- Job: rest on the work round a thread plug, slide back into a handle and carry the depth scale.
- Datum: front end, x = 0, positions at rest. It moves 46 mm back.
- Handle bore 14.99 mm from x = 53 to a shoulder at x = 105, then 16.09 mm. The rear stop is at x = 155.
- A measuring bushing screws into the front: M12 × 0.75, 7 mm long, its thread 0.08 mm under size to leave room for plating.
- Plug of 8.0 mm and spindle of 7.95 mm on the axis; the spindle starts at x = 50.8.
- Return spring: 10.4 mm outside, front end at x = 73, up to 6.8 N.
- Key: 2 mm pin at x = 102, tip 6.7 mm from the axis, 135° from the scale, going underneath.
- Read at x = 53 (2 mm at rest), and through a window up to x = 95.8.
- Clamped from above with up to 350 N.
- Oil, chips, constant sliding. Keep it light. 1,500 a year.

Lightness and a hard sliding skin point to 6061-T6 turned from bar, with 19 µm of nickel and 1 µm of satin chrome. I turn it to 14.90 mm; plated it is 14.94, which leaves 0.05 mm of play.

It is 109 mm long, so its rear meets the stop after exactly 46 mm. A 15.9 mm collar, 4 mm long, rests on the shoulder, with an undercut so that it seats squarely.

Inside, an 11.2 mm front bore clears the plug. An 8.4 mm steady, 22 mm long, clears the spindle but catches it under a side load. The spring sits in an 11 mm recess, 36 mm deep. The key groove is 2.1 mm wide and 49.1 mm long, and stays inside the handle at rest. Its floor leaves 1 mm of wall over the recess.

Ninety V lines, 0.1 mm deep and 1 mm apart, cover both reading places over the whole stroke. Every fifth is longer.

The part in FreeCAD (millimetres):

```python
"""Sleeve."""

import math

import FreeCAD as App
import Part
from FreeCAD import Vector

bore_d = 15
shoulder_x = 52
line_depth, line_angle = 0.1, 60  # a fine V, filled black on the plated sleeve
key_x = 49
key_angle = 135
dog_d = 2
edge, undercut_w, undercut_depth = 0.3, 0.9, 0.2
stroke, rest_reading, sleeve_out, sleeve_edge = 46, 2, 53, 0.15
sleeve_play, anodise_um, nickel_um, chrome_um = 0.05, 10, 19, 1  # the play is what is left after coating
sleeve_d = bore_d - sleeve_play - (anodise_um + 2 * (nickel_um + chrome_um)) / 1000
collar_d, collar_l = 15.9, 4
sleeve_l = sleeve_out + shoulder_x + collar_l
front_bore_d, front_bore_l, recess_d, recess_l, recess_lead = 11.2, 50, 11, 36, 0.5
steady_d = 8.4  # runs clear of the spindle, and takes a side load before the GO crests reach the bushing
groove_w, groove_floor = dog_d + 0.1, 6.5
scale_lines = 90  # they run on under the window
line_from, line_to, fifth_to = -14, 24, 32  # degrees above the window side
flange_l = 1.6
bushing_thread_d, bushing_pitch, bushing_l = 12, 0.75, 8.6  # the thread takes the blow of the sleeve's return
groove_x = sleeve_out + key_x - stroke / 2
groove_l = stroke + groove_w + 1
collar_x = sleeve_l - collar_l
bushing_seat_l = bushing_l - flange_l + 2 * bushing_pitch
line_w = 2 * line_depth * math.tan(math.radians(line_angle / 2))
first_line_x = sleeve_out - stroke
origin, x_axis = Vector(0, 0, 0), Vector(1, 0, 0)


def half_section(*points):
    """The outline of a turned piece, from pairs of place on the axis and diameter."""
    corners = [Vector(along, d / 2, 0) for along, d in points]
    return Part.Face(Part.makePolygon(corners + corners[:1]))


def undercut(shoulder, d, way):
    """The outline of a relief groove that ends at a shoulder."""
    start, floor = shoulder + way * undercut_w, d - 2 * undercut_depth
    return [(start, d), (start, floor), (shoulder, floor)]


def point_l(d, angle=118):
    return d / 2 / math.tan(math.radians(angle / 2))


def scale_line(to):
    bottom, top = -sleeve_d / 2 + line_depth, -sleeve_d / 2 - line_depth
    corners = [Vector(-line_w, top, 0), Vector(line_w, top, 0), Vector(0, bottom, 0)]
    section = Part.Face(Part.makePolygon(corners + corners[:1]))
    line = section.revolve(origin, Vector(-1, 0, 0), to - line_from)
    return line.rotated(origin, x_axis, -line_from)


sleeve = half_section(
    (0, bushing_thread_d), (0, sleeve_d - 2 * sleeve_edge), (sleeve_edge, sleeve_d),
    *undercut(collar_x, sleeve_d, -1), (collar_x, collar_d),
    (sleeve_l - edge, collar_d), (sleeve_l, collar_d - 2 * edge), (sleeve_l, recess_d + 2 * recess_lead),
    (sleeve_l - recess_lead, recess_d), (sleeve_l - recess_l, recess_d), (sleeve_l - recess_l, steady_d),
    (front_bore_l + point_l(front_bore_d - steady_d), steady_d), (front_bore_l, front_bore_d),
    (bushing_seat_l, front_bore_d), (bushing_seat_l, bushing_thread_d),
).revolve(origin, x_axis, 360)

# Key groove: it stays inside the housing over the whole stroke
r = groove_w / 2
x1, x2 = groove_x - groove_l / 2 + r, groove_x + groove_l / 2 - r
a, b = Vector(x1, -r, groove_floor), Vector(x2, -r, groove_floor)
c, d = Vector(x2, r, groove_floor), Vector(x1, r, groove_floor)
slot = Part.Wire([
    Part.LineSegment(a, b).toShape(),
    Part.Arc(b, Vector(x2 + r, 0, groove_floor), c).toShape(),
    Part.LineSegment(c, d).toShape(),
    Part.Arc(d, Vector(x1 - r, 0, groove_floor), a).toShape(),
])
key_groove = Part.Face(slot).extrude(Vector(0, 0, 2)).rotated(origin, x_axis, 90 + key_angle)
sleeve = sleeve.cut(key_groove)

# Millimetre scale, every fifth line longer
for fifth, to in ((False, line_to), (True, fifth_to)):
    line = scale_line(to)
    lines = [line.translated(Vector(first_line_x + k, 0, 0)) for k in range(scale_lines)
             if ((rest_reading + stroke - k) % 5 == 0) == fifth]
    sleeve = sleeve.cut(lines)

result = sleeve
Part.show(result)
```
